The front half of a 230 V outlet strip's case carries everything inside. Millimetres: x from the centreline, z from the lower end, y back from the face.
- Length 1244.6; closes both ends; fits a cover 53.5 wide inside, whose sides start at y 6.5 and whose back has its inner side at y 43.3.
- Cover off, wiring beyond y 20 must be reachable sideways, except 20 mm at each end.
- M3 cover screws, each side: y 12 at z 381.5/591/961; y 34, 11 from each end.
- Outlet openings 33.3×49.5: x 4, four upward from z 88.25, four from 598.25, pitch 83.8.
- About z 468: display 25×19 (2.3,30.5); jacks 16.2×14.2 (10,-10), 13.6×17.2 (-9.5,-8); button 11.5 (3,10); pinhole 1.6 (-12,49); lamps 7.2×3 (17.6,56.3), 2×3 (16.5,30.5), 3×7.2 (3.3,-23.1); 4.2 holes (±18,-56), (±18,8), (-18,58). A self-adhesive overlay, 48×124, covers the face here and frames the lamps.
- Tray holes 4.2: x ±11, z 26/397.5/537.5/909.
- M4 studs: face (17,379.5); top x 16, y 32.
- Top cord bush: double-D 15.9/14, y 22.
- 10,000 yearly.

At 1244.6 mm and 10,000 a year, a progressive die does not pay, so this is 1.2 mm galvanised steel, turret punched, folded eight times and powder coated.

The flanges stop at 18 mm, which leaves the wiring behind them open from the sides. The face is 53.0 mm wide, so the cover has 0.25 mm a side for two coats of powder. End walls fold back from the face to close the ends. Ears folded from these walls take the end screws at y 34, where the flanges do not reach.

In 1.2 mm sheet an M3 thread would have little more than two turns. Collars drawn 1.1 mm inward nearly double it. The outlet openings end 3.4 mm from the nearest bend, so folding does not pull them out of shape. Openings clear the jacks by 0.4 mm and the display by 0.7 mm a side. Reliefs at the four corners of the face let the folds meet without tearing.

The part in CadQuery (millimetres):

```python
"""Front channel."""

import cadquery as cq

LENGTH, WIDTH, DEPTH = 1244.6, 55.9, 44.5
SHEET, BEND_R = 1.2, 1.2
CORNER = BEND_R + SHEET
LAP_GAP, RELIEF = 0.25, 0.6  # the gap holds two coats of powder
FACE_W = WIDTH - 2 * (SHEET + LAP_GAP)
FLANGE = 18  # flanges and ears under the cover
END_GAP = 0.8  # from ear to flange and to the back, so that the slits in the ends stay under 1
END_W, END_DEPTH = FACE_W - 2 * SHEET - RELIEF, DEPTH - SHEET - END_GAP
EAR_Y, EAR_START = 34, FLANGE + END_GAP
FLANGE_SCREWS = [(12, z) for z in (381.5, 591, 961)]  # y, z; the left side mirrors the right
EAR_SCREWS = [(EAR_Y, z) for z in (11, LENGTH - 11)]
CASE_THREAD, COLLAR_H = 3, 1.1  # tapped collars, drawn inward from flanges and ears
TRAY_NUTS = [(x, z) for z in (26, 397.5, 537.5, 909) for x in (-11, 11)]
CLINCH_HOLE = 4.2
STUD_D, FACE_STUD = 4, (17, 379.5)
END_STUD = (16, 32)
CORD_Y = 22
BUSH_HOLE = 15.9
BUSH_FLATS = 14
PAIR_X, PAIR_PITCH, BANKS = 4, 83.8, (723.7, 213.7)
PAIR_STEPS = [(n - 1.5) * PAIR_PITCH for n in range(4)]
PAIRS = [(PAIR_X, bank + step) for bank in BANKS for step in PAIR_STEPS]
OUTLET_YS = (-12.1, 12.1)
GROOVE = (30.4, 22.4, 6.4, 3.5)
WALL = 1.2
SHELL = (GROOVE[0] + 2 * WALL, GROOVE[1] + 2 * WALL, 7.1, GROOVE[3] + WALL)
PAIR_PLAY = 0.5
PAIR_CUTOUT = (SHELL[0] + PAIR_PLAY, 2 * OUTLET_YS[1] + SHELL[1] + PAIR_PLAY)
PANEL_Z = 468
DISPLAY_AT = (2.3, 30.5)
DISPLAY = (25, 19, 8)
BUTTON_AT = (3, 10)
BUTTON_D = 11.5
RESET_AT, PINHOLE = (-12, 49), 1.6
RJ45_AT, RJ45 = (10, -10), (16.2, 14.2)
RJ12_AT = (-9.5, -8)
RJ12 = (13.6, 17.2)
LAMP, LAMP_PITCH, ROUND_LAMP_D, ROUND_PITCH = (2, 3), 2.6, 3, 4.2
LOAD_LAMPS = [(17.6 + n * LAMP_PITCH, 56.3) for n in (-1, 0, 1)]
DISPLAY_LAMP = (16.5, DISPLAY_AT[1])
NET_LAMPS = [(3.3, -21 - n * ROUND_PITCH) for n in (0, 1)]
PLAY, LAMP_PLAY = 0.4, 1.2  # the lamps end under the overlay, in wider windows of the steel
LAMP_SLOTS = [  # in the overlay: centre, width, height
    (LOAD_LAMPS[1], LAMP[0] + 2 * LAMP_PITCH + PLAY, LAMP[1] + PLAY), (DISPLAY_LAMP, LAMP[0] + PLAY, LAMP[1] + PLAY)]
JACK_SLOTS = [(RJ45_AT, RJ45[0] + PLAY, RJ45[1] + PLAY), (RJ12_AT, RJ12[0] + PLAY, RJ12[1] + PLAY)]
PANEL_HOLES = [(BUTTON_AT, BUTTON_D + 0.6), (RESET_AT, PINHOLE)]
CONTROL_POSTS = [(-18, 58), (-18, 8), (18, 8), (-18, -56), (18, -56)]
FACE_HOLES = [  # centre, diameter
    (FACE_STUD, STUD_D), *[(at, CLINCH_HOLE) for at in TRAY_NUTS],
    *[((x, PANEL_Z + y), CLINCH_HOLE) for x, y in CONTROL_POSTS], *[((x, PANEL_Z + y), d) for (x, y), d in PANEL_HOLES]]
FACE_WINDOWS = [  # centre, width, height
    *[((x, z + PAIR_PLAY / 2), *PAIR_CUTOUT) for x, z in PAIRS],
    *[((x, PANEL_Z + y), w + PLAY, h + PLAY) for (x, y), w, h in (*JACK_SLOTS, (DISPLAY_AT, DISPLAY[0] + 1, DISPLAY[1] + 1))],
    *[((x, PANEL_Z + y), w + LAMP_PLAY, h + LAMP_PLAY) for (x, y), w, h in (
        *LAMP_SLOTS, ((NET_LAMPS[0][0], NET_LAMPS[0][1] - ROUND_PITCH / 2), ROUND_LAMP_D + PLAY, ROUND_LAMP_D + ROUND_PITCH + PLAY))]]


def channel(workplane, width, depth):
    """Section of a folded U: its web lies on the x axis, its legs point to +y."""
    x = width / 2
    return (
        workplane.moveTo(-x, depth)
        .lineTo(-x, CORNER)
        .tangentArcPoint((-x + CORNER, 0), relative=False)
        .lineTo(x - CORNER, 0)
        .tangentArcPoint((x, CORNER), relative=False)
        .lineTo(x, depth)
        .lineTo(x - SHEET, depth)
        .lineTo(x - SHEET, CORNER)
        .tangentArcPoint((x - CORNER, SHEET), relative=False)
        .lineTo(-x + CORNER, SHEET)
        .tangentArcPoint((-x + SHEET, CORNER), relative=False)
        .lineTo(-x + SHEET, depth)
        .close()
    )


notch = CORNER + RELIEF - (FACE_W - END_W) / 2
front = channel(cq.Workplane("XY"), FACE_W, FLANGE).extrude(LENGTH)
front = front.cut(
    cq.Workplane("XY").pushPoints([(0, 0, 0), (0, 0, LENGTH)]).box(FACE_W - 2 * SHEET, 2 * DEPTH, 2 * CORNER)
)

# end walls
end_plane = cq.Plane(origin=(0, 0, LENGTH / 2), xDir=(0, 0, -1), normal=(1, 0, 0))
end_walls = (
    channel(cq.Workplane(end_plane), LENGTH, END_DEPTH)
    .extrude(END_W / 2, both=True)
    .cut(cq.Workplane("XY", origin=(0, 0, LENGTH / 2)).box(2 * END_W, 2 * DEPTH, LENGTH - 2 * CORNER))
)
front = front.union(end_walls)

# bend reliefs
front = front.cut(
    cq.Workplane("XY")
    .pushPoints([(x * FACE_W / 2, 0, z) for x in (-1, 1) for z in (0, LENGTH)])
    .box(*[2 * (CORNER + RELIEF)] * 3)
)
front = front.cut(
    cq.Workplane("XY")
    .pushPoints([(x * (END_W - notch) / 2, EAR_START - SHEET, z) for x in (-1, 1) for z in (0, LENGTH)])
    .box(notch, DEPTH, 2 * CORNER, centered=(True, False, True))
)

# ears
ear = channel(cq.Workplane("XZ", origin=(0, EAR_START, 0)), FACE_W, FLANGE).extrude(-(END_DEPTH - EAR_START))
front = front.union(ear).union(ear.mirror("XY", (0, 0, LENGTH / 2)))

for at, d in FACE_HOLES:
    front = front.cut(cq.Workplane("XZ").moveTo(*at).circle(d / 2).extrude(-SHEET))
for at, w, h in FACE_WINDOWS:
    front = front.cut(cq.Workplane("XZ").moveTo(*at).rect(w, h).extrude(-SHEET))

# double-D hole for the strain relief
end = cq.Workplane("XY", origin=(0, 0, LENGTH))
cord_hole = (
    end.moveTo(0, CORD_Y)
    .circle(BUSH_HOLE / 2)
    .extrude(-SHEET)
    .intersect(cq.Workplane("XY", origin=(0, CORD_Y, LENGTH)).box(BUSH_FLATS, 2 * BUSH_HOLE, 4 * SHEET))
)
front = front.cut(cord_hole)
front = front.cut(cq.Workplane("XY", origin=(0, 0, LENGTH)).moveTo(*END_STUD).circle(STUD_D / 2).extrude(-SHEET))

for side in (1, -1):
    screws = cq.Workplane("YZ", origin=(side * FACE_W / 2, 0, 0)).pushPoints(FLANGE_SCREWS + EAR_SCREWS)
    inward = -side * (SHEET + COLLAR_H)
    front = front.union(screws.circle((CASE_THREAD + SHEET) / 2).extrude(inward, combine=False))
    front = front.cut(screws.circle(CASE_THREAD / 2).extrude(inward, combine=False))

result = front
```
